Design the part that keeps two rotor bearings from creeping out of a small robot drive. The bearings, 12 x 21 x 5 mm, sit in a bore that opens into the floor of a 31 mm pilot; the last one ends 0.2 mm below that floor. Only its outer ring, which is 15 mm inside, may be touched. A fixed gear ring enters the same pilot and stops 2.3 mm above the floor. A 14.4 mm hub spins through the middle at up to 9500 rpm. The rotor may push outward with 20 N. There are twelve drives in a rover and two rovers a year, so 24 pieces.

A plain ring does this. Its 19 mm bore covers the outermost millimetre of the bearing's outer ring, stays off the inner ring and leaves 2.3 mm round the spinning hub.

It is 2.1 mm thick in a 2.3 mm space. The remaining 0.2 mm makes sure that the gear ring seats on its own face and not on this one. The outside is 30.92 mm, which leaves a thin gap in the 31 mm pilot for retaining compound. Over the roughly 1.5 mm of straight rim, 20 N loads that bond with less than 0.2 MPa.

Turned 7075 suits it: the ring is parted from bar, with small chamfers on the outer edges so that it enters the pilot and clears its corner.

CAD program (build123d, mm):

```python
"""Rotor keeper. Lies under the circular spline, and keeps the rotor's bearings in."""

from build123d import *

SPLINE_PILOT, SPLINE_Z, KEEPER_Z = 31, 46.5, 42.2  # the H6 pilot and the face of a size 11 circular spline, and the pilot's floor
ROTOR_KEEPER = [(19, KEEPER_Z), (SPLINE_PILOT - .08, KEEPER_Z, .3), (SPLINE_PILOT - .08, SPLINE_Z - 2.2, .3), (19, SPLINE_Z - 2.2)]


def corners(profile):
    """A turned profile as (radius, z) points, with its chamfers cut."""
    points, out = [Vector(p[0] / 2, p[1]) for p in profile], []
    for k, (p, here) in enumerate(zip(profile, points)):
        ends = [here + (points[i] - here).normalized() * p[2] for i in (k - 1, (k + 1) % len(points))] if len(p) > 2 else [here]
        out += [(round(v.X, 4), round(v.Y, 4)) for v in ends]
    return out


def outline(points, radius=0, plane=Plane.XY, grow=0):
    """A polygon with rounded corners."""
    if sum(a[0] * b[1] - a[1] * b[0] for a, b in zip(points, [*points[1:], points[0]])) < 0:
        points = points[::-1]
    with BuildSketch(plane) as sketch:
        Polygon(*points, align=None)
        if grow:
            offset(amount=grow, kind=Kind.INTERSECTION)
        if radius:
            fillet(sketch.vertices(), radius + grow)
    return sketch.sketch


def turn(profile, mode=Mode.ADD):
    revolve(outline(corners(profile), plane=Plane.XZ), Axis.Z, mode=mode)


profile = ROTOR_KEEPER

with BuildPart() as piece:
    turn(profile)

result = piece.part
```
